Seal the joint where air passes from a robot's brush tunnel into its pull-out dust box. 60,000 are needed a year.

The opening in the box's front is 48 mm wide and 20 mm high; its centre is the datum. The gasket stays on the box. The face opposite is parallel to the box's front and 1.9 to 2.1 mm away when the drawer is shut. It has an opening of the same width at the same place. Around both openings there is flat surface for at least 5 mm.

The drawer moves straight toward that face for its last stretch and is pushed in by hand, so the seal must yield to a light push. Suction inside is 1500 Pa. Fine dust and grit pass through, and the drawer is opened after most cleaning runs.

The drawer closes face to face, with no rubbing, so a soft flat frame is enough. It is cut in one piece from 3 mm sealing foam and glued to the box.

In a gap of about 2 mm the foam is squeezed by a third, which also takes up small errors in the drawer's position. The band is 4.5 mm wide, giving about 700 mm² of contact. This foam needs 12 kPa for a quarter's squeeze, or 8 N over that area; at a third it takes somewhat more, still within a hand's push. Even 12 kPa is eight times the suction.

The inner edge is 49 x 21 mm, half a millimetre back from the opening all round, so no foam hangs into the dusty air. The outer edge is 58 x 30 mm, with corners of 3 mm radius that are less likely to peel.

The model, in CadQuery:

```python
"""Inlet gasket."""

import cadquery as cq

INLET_X, INLET_Z = 24, (32, 52)

height = INLET_Z[1] - INLET_Z[0]

outer = cq.Workplane("XY").rect(2 * INLET_X + 10, height + 10).extrude(3).edges("|Z").fillet(3)
opening = cq.Workplane("XY").rect(2 * INLET_X + 1, height + 1).extrude(3).edges("|Z").fillet(1)

result = outer.cut(opening)
```
